- Outer arm of a 12 kg press robot, from elbow to wrist. Weight here costs shoulder torque.
- Datum: elbow axis; x to the wrist, y up, z toward the lower arm, which begins at z 54.
- Reducer case at z 25: pilot 124, sixteen M6 on 135, 25 mm deep.
- Motor at z -32: pilot 70, four M6 on 90, seal 52 x 7.
- Wrist at x 600: two taper bearings of 47 mm outside, backs at z ±7, with seals. Fork faces at z ±34.5.
- Stop screw, 16 mm shoulder, at x 100; struck at z 63 and 91 with 8 kN.
- Zero pin, 6 mm, at radius 77, 32° up.
- Far side: vacuum ejector at x 215; M5 for hose guide (64, 22 and 86, 22) and lead clips (55, -30; 200, -40; 330, -35). Hose tie at 488, 43.
- Loads 93 mm past the wrist and 102 mm below it: 240 N down; 1,200 N sideways when the swing hits its stop. Reducer peak 412 N m.
- Greased gears, oil mist. 300 a year.

The arm joins a round reducer housing, a long light beam and a bearing eye. At 300 a year a sand casting gives that in one piece. A356, ordered as T6, keeps it near 5 kg.

The beam is 64 mm wide and tapers to 58 mm deep at the wrist. It is hollow from x 122 to 552 and open on the far side, so the core lifts straight out. A screwed cover closes it and carries the ejector. Three pockets in the near face follow the hollow and leave 9 mm of wall.

Sideways load governs the beam: 1,200 N x 0.57 m = 684 N m where the hollow begins, about 50 MPa at the cover's first screw holes. The load also acts 102 mm below the wrist, and twists the beam with 1,200 N x 0.102 m = 122 N m. Taken as an open channel, without the cover's help, the beam then has about 30 MPa more at the edge of one wall. The 80 MPa in all is half the 165 MPa at which A356-T6 yields.

The stop screw sits 37 mm deep in a boss that ends at z 51, 3 mm short of the lower arm. Both wrist bearings share one straight 47 mm bore and rest on circlips. Elbow and wrist are bored in one set-up, so their axes stay parallel.

CAD program (CadQuery, mm):

```python
"""Forearm."""

import math
import cadquery as cq

ARM_L = 600  # lower arm, forearm and both rods, pivot to pivot
FOREARM_DIP = 2  # degrees, nose down
PITCH = {3: 0.5, 4: 0.7, 5: 0.8, 6: 1, 8: 1.25, 10: 1.5, 12: 1.75, 16: 2}
TAP_DRILL = {3: 2.5, 4: 3.3, 5: 4.2, 6: 5, 8: 6.8, 10: 8.5, 12: 10.2, 16: 14}
DRILL_POINT = 140
LEAD_IN = 0.5
STOCK, DRAFT, WALL = 3, 2, 9  # of the castings
PILOT_DEPTH = 4
ZERO_D = 6.1
ZERO_DEPTH = 12
RV20 = dict(body=124, nose=20, thick=20, tail=25, circle=135, case_screw=6)
RV_SCREWS = 16
CHANNEL_W, CHANNEL_DEPTH, CHANNEL_END = 10, 3, 20  # lead the grease under each reducer to its middle
MOTOR_80 = dict(pilot=70, circle=90, screw=6, seal=52)
SEAL_W, SEAL_LEAD, SEAL_SHOULDER = 7, 1, 6  # each input seal goes in past a lead-in, onto a shoulder
X_OUTPUT = 65
STOP_R = 100
ZERO_PAD_ANGLE = 30
X_ZERO_R = 77
FOREARM_FAR, FOREARM_NEAR, FOREARM_BEVEL = -32, 32, 10
ROOT_R, TIP_R = 77, 31
ROOT_NEAR = X_OUTPUT - RV20["nose"] - RV20["thick"]
FOREARM_DEPTH = (53, 29)  # half depths at the elbow and at the wrist
BAYS, BAY_RIM, BAY_FLOOR = [(128, 263), (279, 416), (432, 562)], 21, 21
FOREARM_ROOM, ROOT_CLIP, FOREARM_CLIP_X = (122, 552), (55, -30), (200, 330)
ZERO_BOSS_R = 10
TIE_LUGS = [(308, 1, 11), (488, 10, 11)]  # place, height of the middle above the edge, radius
TIE_W, TIE_HOLE_D = 8, 9
X_NIPPLE = (-51, 0)
STOP_D = 16
STOP_THREAD = (12, 18)
STOP_SUNK = 37
STOP_SEAT_D = 38
STOP_SEAT_Z = 51
GUIDE_SCREWS = [(64, 22), (86, 22)]
B30204 = (20, 47, 15.25)
SEAT_47 = 46.98
BORE_CLIPS = {28: (1.2, 29.4, 1.3), 47: (1.75, 49.5, 1.85)}  # DIN 472: thickness, groove, its width
WRIST_BEARING_Z = 7  # backs of the two cups, each side of the middle


def polar(r, angle):
    return (r * math.cos(math.radians(angle)), r * math.sin(math.radians(angle)))


def bolt_circle(d, count, start=0):
    return [polar(d / 2, start + 360 * k / count) for k in range(count)]


def case_screws(rv):
    return bolt_circle(rv["circle"], RV_SCREWS, 180 / RV_SCREWS)


def motor_screws(motor):
    return bolt_circle(motor["circle"], 4, 45)


def near(z, x=0, y=0):
    """A face that looks along +z."""
    return cq.Location(cq.Vector(x, y, z))


def far(z, x=0, y=0):
    """A face that looks along -z."""
    return cq.Location(cq.Vector(x, y, z), cq.Vector(1, 0, 0), 180)


def at(face, z, points):
    return [face(z, *p) for p in points]


def turned(*outline):
    """The solid that an outline of (radius, z) sweeps about z."""
    return cq.Workplane("XZ").polyline(outline).close().revolve(360, (0, 0), (0, 1))


def cut_each(body, places, tool):
    """Cut the same tool at every place."""
    for place in places:
        body = body.cut(tool.val().moved(place))
    return body


def point_length(d, angle=DRILL_POINT):
    return d / 2 / math.tan(math.radians(angle / 2))


def drill(body, places, d, depth):
    """Drilled holes, depth to the shoulder of the point."""
    return cut_each(body, places, turned((0, 0), (d / 2, 0), (d / 2, -depth), (0, -depth - point_length(d))))


def tap(body, places, size, depth):
    """Blind threads, drilled three pitches deeper."""
    r, end = TAP_DRILL[size] / 2, -depth - 3 * PITCH[size]
    tool = turned((0, 0), (size / 2, 0), (size / 2, -depth), (r, -depth), (r, end), (0, end - point_length(2 * r)))
    return cut_each(body, places, tool)


def bore(body, places, d, depth, lead=0):
    """Flat-bottomed bores, with a lead-in chamfer if asked."""
    mouth = ((d / 2 + lead, 0), (d / 2, -lead)) if lead else ((d / 2, 0),)
    return cut_each(body, places, turned((0, 0), *mouth, (d / 2, -depth), (0, -depth)))


def seal_seat(body, face, motor, lead=LEAD_IN):
    """From a motor's face: its pilot, and under it the seat of the input seal."""
    body = bore(body, [face], motor["pilot"], PILOT_DEPTH, lead)
    return bore(body, [face * near(-PILOT_DEPTH)], motor["seal"], SEAL_LEAD + SEAL_W, SEAL_LEAD)


def stop_seat(body, face):
    """For the shoulder screw that carries a buffer."""
    body = bore(body, [face], STOP_D, STOP_SUNK, LEAD_IN)
    return tap(body, [face * near(-STOP_SUNK)], STOP_THREAD[0], STOP_THREAD[1] + 3)


def grease_channel(z, x):
    """From a grease hole at -x toward the middle of a reducer's seat."""
    return (
        cq.Workplane("XY", origin=((x - CHANNEL_END) / 2, 0, z))
        .slot2D(abs(x) - CHANNEL_END + CHANNEL_W, CHANNEL_W)
        .extrude(-CHANNEL_DEPTH)
    )


def cone(r, z0, z1, draft=DRAFT):
    """A cast boss of radius r at z0 that narrows toward z1."""
    return turned((0, z0), (r, z0), (r - abs(z1 - z0) * math.tan(math.radians(draft)), z1), (0, z1))


def outline_wire(points):
    return cq.Wire.makePolygon([cq.Vector(*p) for p in points], close=True)


def inside_edges(part):
    """The sharp inside corners of a casting."""
    found = []
    for edge in part.Edges():
        middle = edge.positionAt(0.5)
        n = [face.normalAt(middle) for face in edge.ancestors(part, "Face").Faces()]
        if len(n) == 2 and math.degrees(n[0].getAngle(n[1])) > 20:
            if part.isInside(middle + (n[0] - n[1]).normalized() * 0.05):
                found.append(edge)
    return found


X_FLOOR = ROOT_NEAR - RV20["tail"] - 0.5


def clamping_flats(z, r):
    """Two flats on a hub, by which the vises hold the casting"""
    return (
        cq.Workplane("XY", origin=(0, 0, z))
        .pushPoints([(0, r + 3.4), (0, -r - 3.4)])
        .rect(r, 10)
        .extrude(r, taper=-1.05)
    )


def forearm_half_depth(x):
    return FOREARM_DEPTH[0] + (FOREARM_DEPTH[1] - FOREARM_DEPTH[0]) * x / ARM_L


def forearm_outline(x0, x1, inset):
    a, b = forearm_half_depth(x0) - inset, forearm_half_depth(x1) - inset
    return [(x0, -a), (x1, -b), (x1, b), (x0, a)]


def forearm_section(x):
    """Drafted from the far face, with bevelled near edges."""
    a, b, z0, z1 = forearm_half_depth(x), forearm_half_depth(x) - 1.5, FOREARM_FAR - STOCK, FOREARM_NEAR - FOREARM_BEVEL
    points = [(-a, z0), (a, z0), (b, z1), (b - FOREARM_BEVEL, FOREARM_NEAR), (FOREARM_BEVEL - b, FOREARM_NEAR), (-b, z1)]
    return cq.Sketch().face(outline_wire(points)).vertices("not <Y").fillet(7)


TIE_HOLES = [(x, forearm_half_depth(x) + rise) for x, rise, r in TIE_LUGS]
X_ZERO = polar(X_ZERO_R, ZERO_PAD_ANGLE + FOREARM_DIP)
FOREARM_CLIPS = [(x, 5 - forearm_half_depth(x)) for x in FOREARM_CLIP_X]


def forearm_casting():
    z0 = FOREARM_FAR - STOCK
    casting = (
        cq.Workplane("YZ", origin=(60, 0, 0))
        .placeSketch(forearm_section(60), forearm_section(ARM_L).moved(cq.Location(cq.Vector(0, 0, ARM_L - 60))))
        .loft(ruled=True)
    )
    # the reducer housing blends into the beam
    root = (
        cq.Sketch()
        .circle(ROOT_R)
        .face(outline_wire(forearm_outline(0, 125, 3)))
        .clean()
        .vertices("<X")
        .fillet(70)
    )
    casting = casting.union(
        cq.Workplane("XY", origin=(0, 0, z0)).placeSketch(root).extrude(ROOT_NEAR - STOCK - z0, taper=1.2)
    )
    casting = casting.union(cone(ROOT_R - 1.5, ROOT_NEAR - STOCK, ROOT_NEAR + STOCK))
    casting = casting.union(cone(TIP_R + 0.5, z0, FOREARM_NEAR + 2, 1.2).translate((ARM_L, 0, 0)))
    casting = casting.union(cone(STOP_SEAT_D / 2 - 1, 0, STOP_SEAT_Z + 2).translate((STOP_R, 0, 0)))
    # faces the lower arm's pad
    casting = casting.union(cone(ZERO_BOSS_R + 2, z0, ROOT_NEAR + STOCK).translate((*X_ZERO, 0)))
    for (x, rise, r), place in zip(TIE_LUGS, TIE_HOLES):
        half = (rise + 1) / 2
        spine = cq.Wire.makePolygon([cq.Vector(-half, 0), cq.Vector(0, 0), cq.Vector(half, 0)])
        lug = cq.Sketch().face(spine.offset2D(r)[0], 90).clean()
        casting = casting.union(
            cq.Workplane("XY", origin=(x, place[1] - rise / 2, z0))
            .placeSketch(lug)
            .extrude(TIE_W + STOCK, taper=DRAFT)
        )
    for x0, x1 in BAYS:
        bay = cq.Sketch().face(outline_wire(forearm_outline(x0, x1, BAY_RIM))).vertices().fillet(6)
        casting = casting.cut(
            cq.Workplane("XY", origin=(0, 0, FOREARM_NEAR)).placeSketch(bay).extrude(BAY_FLOOR - FOREARM_NEAR, taper=6)
        )
    casting = casting.cut(cone(RV20["body"] / 2 - STOCK, ROOT_NEAR + 20, ROOT_NEAR - RV20["tail"] + STOCK, 3))
    casting = casting.cut(clamping_flats(z0, ROOT_R))
    corners = [
        e
        for e in inside_edges(casting.solids().val())
        if e.BoundingBox().xmax > ROOT_R or e.positionAt(0.5).z < 5
    ]
    return casting.newObject(corners).fillet(2)


def forearm_core():
    """The beam's hollow"""
    room = cq.Sketch().face(outline_wire(forearm_outline(*FOREARM_ROOM, WALL + 1))).vertices().fillet(12)
    return (
        cq.Workplane("XY", origin=(0, 0, FOREARM_FAR - STOCK))
        .placeSketch(room)
        .extrude(BAY_FLOOR - WALL - FOREARM_FAR + STOCK, taper=DRAFT)
        .faces(">Z")
        .edges()
        .fillet(4)
    )


FOREARM_COVER_SCREWS = [(x, way * (forearm_half_depth(x) - 5.5)) for x in (130, 265, 400, 535) for way in (-1, 1)]

forearm = forearm_casting().cut(forearm_core())
forearm = forearm.cut(cq.Workplane("XY", origin=(ARM_L / 2, 0, FOREARM_FAR)).rect(2 * ARM_L, ARM_L).extrude(-10))
# elbow reducer on the near side, its motor on the far side
forearm = bore(forearm, [near(ROOT_NEAR + 20)], 2 * ROOT_R, 20)
forearm = bore(forearm, [near(ROOT_NEAR)], RV20["body"], ROOT_NEAR - X_FLOOR, 1)
forearm = tap(forearm, at(near, ROOT_NEAR, case_screws(RV20)), RV20["case_screw"], 17)
forearm = seal_seat(forearm, far(FOREARM_FAR), MOTOR_80)
forearm = bore(forearm, [far(FOREARM_FAR)], MOTOR_80["seal"] - 2 * SEAL_SHOULDER, 40)
forearm = tap(forearm, at(far, FOREARM_FAR, motor_screws(MOTOR_80)), MOTOR_80["screw"], 14)
forearm = bore(forearm, [far(FOREARM_FAR, *X_NIPPLE)], TAP_DRILL[6], 40)
forearm = bore(forearm, [far(FOREARM_FAR, *X_NIPPLE)], 6, 9)
forearm = forearm.cut(grease_channel(X_FLOOR, X_NIPPLE[0]))
forearm = bore(forearm, [near(FOREARM_NEAR, *X_ZERO)], 2 * ZERO_BOSS_R + 2, FOREARM_NEAR - ROOT_NEAR)
forearm = drill(forearm, [near(ROOT_NEAR, *X_ZERO)], ZERO_D, ZERO_DEPTH)
# wrist bearings, each against a circlip
forearm = bore(forearm, [near(FOREARM_NEAR + 3, ARM_L, 0)], 2 * TIP_R + 2, 3)
forearm = bore(forearm, [near(FOREARM_NEAR, ARM_L, 0), far(FOREARM_FAR, ARM_L, 0)], SEAT_47, FOREARM_NEAR + 1, 1)
thick, groove, wide = BORE_CLIPS[B30204[1]]
clip_z = WRIST_BEARING_Z - thick + wide
forearm = bore(forearm, [near(clip_z, ARM_L, 0), far(-clip_z, ARM_L, 0)], groove, wide)
forearm = bore(forearm, [near(STOP_SEAT_Z + 5, STOP_R, 0)], STOP_SEAT_D, 5)
forearm = stop_seat(forearm, near(STOP_SEAT_Z, STOP_R, 0))
forearm = bore(forearm, [far(FOREARM_FAR, *TIE_HOLES[1])], TIE_HOLE_D, TIE_W)
forearm = tap(forearm, at(far, FOREARM_FAR, FOREARM_COVER_SCREWS), 4, 10)
forearm = tap(forearm, at(far, FOREARM_FAR, [*GUIDE_SCREWS, ROOT_CLIP, *FOREARM_CLIPS]), 5, 13)

result = forearm
```
